The cable harness of a robot runs up through the middle of its base joint, inside a reducer input that spins at up to 3,750 rpm. Something has to keep the two apart.

Heights count from the top face of the joint's hub, z = 0, in mm. The hub has a 27 mm hole through a web that ends at z = −6.5; your part is held there and turns with the hub. Above the web there is free room. The spinning input has a 29 mm bore from z = −8.5 down, and the screw heads on its pulley end at z = −69. The harness is 18.5 across, is clamped above and below, and twists by up to 170° either way. The part goes in from below, through the input, after the hub is fitted. It runs dry, at 0 to 45 °C. One per arm, 1,500 a year.

Between an 18.5 mm harness and a 29 mm spinning bore there is room for a thin tube. I make it 28 mm outside and 24 inside: 0.5 mm clear of the input, and 2.75 mm round the harness.

Acetal is slippery, so the twisting cables slide on it without chafing. A stock tube needs only one end turned, which suits 1,500 a year without a mould.

That end is turned down to 27.08 mm over 6.5 mm, a light press in the hub's hole. Beyond it a barb, 27.6 mm across and 1.5 long, snaps out above the web, so the sleeve stays up even if the press fit relaxes. The barb still passes the 29 mm bore on the way in. The 28 mm body forms a shoulder under the web.

The tube reaches down to z = −70, 1 mm past the pulley's screw heads, and so covers the spinning edges.

CAD program (CadQuery, mm):

```python
"""J1 sleeve."""

import cadquery as cq

PRESS = 0.08
BARB = 0.3
UNIT_25_OUTPUT = 40.5
J1_SEAT = 147
HUB_Z = (182, 194)
J1_SLEEVE = (27, 24, 124)  # seat, bore, lower end
EDGE = 0.4

HUB_T, HUB_WEB = HUB_Z[1] - HUB_Z[0], J1_SEAT + UNIT_25_OUTPUT - HUB_Z[0]


def barbed_sleeve(seat_d, bore, length, pressed):
    """A stock tube, turned down to be pressed through a web that ends at z = 0. Its barb snaps out beyond."""
    return (
        cq.Workplane("XY", origin=(0, 0, -length))
        .circle((seat_d + 1) / 2).extrude(length - pressed)
        .faces(">Z").workplane().circle((seat_d + PRESS) / 2).extrude(pressed)
        .faces(">Z").workplane().circle(seat_d / 2 + BARB).extrude(1.5)
        .faces(">Z").workplane().hole(bore)
        .faces("<Z or >Z").edges().chamfer(EDGE)
    )


result = barbed_sleeve(*J1_SLEEVE[:2], HUB_Z[1] - J1_SLEEVE[2], HUB_T - HUB_WEB)
```
